One of these sits on each end of a motor's stator stack and keeps the coil ends off the iron; 12,000 a year. Heights are from the stack's end face, radii from the shaft axis.

The stack has twelve teeth, 8 mm wide, with tips from radius 29 to 30.5, 3 mm apart where the winding needle passes. The slots' floors are flat, square to each tooth's axis and 42 mm out along it, so midway between teeth the slots reach radius 43.5. Peg holes of 2.2 mm lie at radius 44.6, on the axes of two opposite teeth. Slot papers stand 2.75 mm out. The wire, 0.63 mm over its enamel, is needle-wound round each tooth, 2.4 mm deep at the tip and 4.6 mm further out.

At one end, two 1.2 mm pins per tooth, 43.6 mm out along the tooth's axis and 5 mm to each side of it, are set 5 mm deep in epoxy. They are soldered to a board that rests 9 mm above the stack. The rotor is 57 mm across and the housing bore 96. The winding may reach 155 °C.

Winding heat and soldered pins rule out ordinary nylons, so I mould the cap in PPS-GF40. One shape serves both ends; the pin pockets stay empty at one.

A 1.5 mm ring, 92 mm across, lies on the yoke. Over each tooth a saddle 3.5 mm high lifts the wire 0.75 mm clear of the papers' ends. Its upper edges are rounded for the wire, and it is cored from below to leave walls of about 1.5 mm, which avoids sinks.

Cheeks 6.5 mm high hold the coil at both ends of the tooth. At the tip the winding tops out at 5.9 mm, so the cheek covers it. Further out it reaches 8.1 mm, so a post 9 mm high backs the top layers and also carries the board.

Pin pockets are 1.3 mm wide and 5 mm deep, in 3.4 mm bosses. The clearance leaves room for epoxy, since a press fit could split the boss. Two pegs, 2 mm thick and 2.5 mm long, locate the cap.

The model, in build123d:

```python
"""Insulator."""

import functools
import math
from build123d import *

TEETH = 12
TOOTH_W = 8
SHOE_R = 30.5
YOKE_R = 42
SLOT_MOUTH = 3
CAP_T, CAP_D, CAP_DRAFT = 1.5, 92, 1  # end plate of the insulator
SADDLE_H, SADDLE_EDGE = 3.5, 0.5  # carries the wire over the liners' ends
PEG_D = 2
PEG_L = 2.5
PEG_R = 44.6
CHEEK_H, CHEEK_W, POST_W, POST_T, POST_H = 6.5, 17, 5.6, 2.4, 9
PIN_HOLE = 1.3
PIN_DEPTH = 5
PIN_R = 43.6
PIN_SPAN = 10
PIN_BOSS = 3.4


def tan(degrees):
    return math.tan(math.radians(degrees))


def polar(r, degrees):
    return r * math.cos(math.radians(degrees)), r * math.sin(math.radians(degrees))


def ring_of(r, count, first=0):
    return [polar(r, first + 360 * k / count) for k in range(count)]


TOOTH_ANGLES = [360 * k / TEETH for k in range(TEETH)]
HALF_PITCH = 180 / TEETH
PINS = [tuple(Vector(PIN_R, side * PIN_SPAN / 2).rotate(Axis.Z, a))[:2] for a in TOOTH_ANGLES for side in (-1, 1)]
PEGS = ring_of(PEG_R, 2)


def mouth_edge(r, gap=SLOT_MOUTH):
    """Half the width, at r along a tooth, that leaves this gap to the next tooth."""
    return r * tan(HALF_PITCH) - gap / 2 / math.cos(math.radians(HALF_PITCH))


@functools.cache
def make_insulator():
    """End cap of the stack, which it meets at z = 0: a saddle and two cheeks for each coil end, and pockets for the pins."""
    lean = SADDLE_H * tan(CAP_DRAFT)
    with BuildPart() as insulator:
        with BuildSketch():
            Circle(CAP_D / 2)
            RegularPolygon(YOKE_R, TEETH, major_radius=False, rotation=HALF_PITCH, mode=Mode.SUBTRACT)
        extrude(amount=CAP_T)
        with BuildPart(mode=Mode.PRIVATE) as tooth:
            with BuildSketch(Plane.YZ.offset(SHOE_R - 0.5)) as saddle:
                Polygon((-TOOTH_W / 2, 0), (TOOTH_W / 2, 0), (TOOTH_W / 2 - lean, SADDLE_H), (lean - TOOTH_W / 2, SADDLE_H), align=None)
                fillet(saddle.vertices().group_by(Axis.Y)[-1], SADDLE_EDGE)
            extrude(amount=YOKE_R - SHOE_R + 1)
            with BuildSketch():
                Polygon(*[(r, side * mouth_edge(r)) for r, side in ((SHOE_R - CAP_T, -1), (SHOE_R, -1), (SHOE_R, 1), (SHOE_R - CAP_T, 1))], align=None)
                with Locations((YOKE_R + CAP_T / 2, 0)):
                    Rectangle(CAP_T, CHEEK_W)
            extrude(amount=CHEEK_H, taper=CAP_DRAFT)
            with BuildSketch():
                with Locations((PIN_R + 0.2, -PIN_SPAN / 2), (PIN_R + 0.2, PIN_SPAN / 2)):
                    Circle(PIN_BOSS / 2)
            extrude(amount=CHEEK_H, taper=CAP_DRAFT)
            with BuildSketch():  # backs the coil's top layers and carries the board
                with Locations((YOKE_R + POST_T / 2 + 0.1, 0)):
                    Rectangle(POST_T, POST_W)
            extrude(amount=POST_H, taper=CAP_DRAFT)
            with BuildSketch():  # the saddle is cored from below
                with Locations(((SHOE_R + YOKE_R) / 2, 0)):
                    RectangleRounded(YOKE_R - SHOE_R - 1, TOOTH_W - 2 * CAP_T, 0.8)
            extrude(amount=SADDLE_H - CAP_T, taper=CAP_DRAFT, mode=Mode.SUBTRACT)
        with PolarLocations(0, TEETH):
            add(tooth.part)
        with BuildSketch():
            with Locations(*PEGS):
                Circle(PEG_D / 2)
        extrude(amount=PEG_L, dir=(0, 0, -1), taper=3 * CAP_DRAFT)
        with Locations(*[(x, y, CHEEK_H) for x, y in PINS]):
            Hole(PIN_HOLE / 2, PIN_DEPTH)
    return insulator.part


result = make_insulator()
```
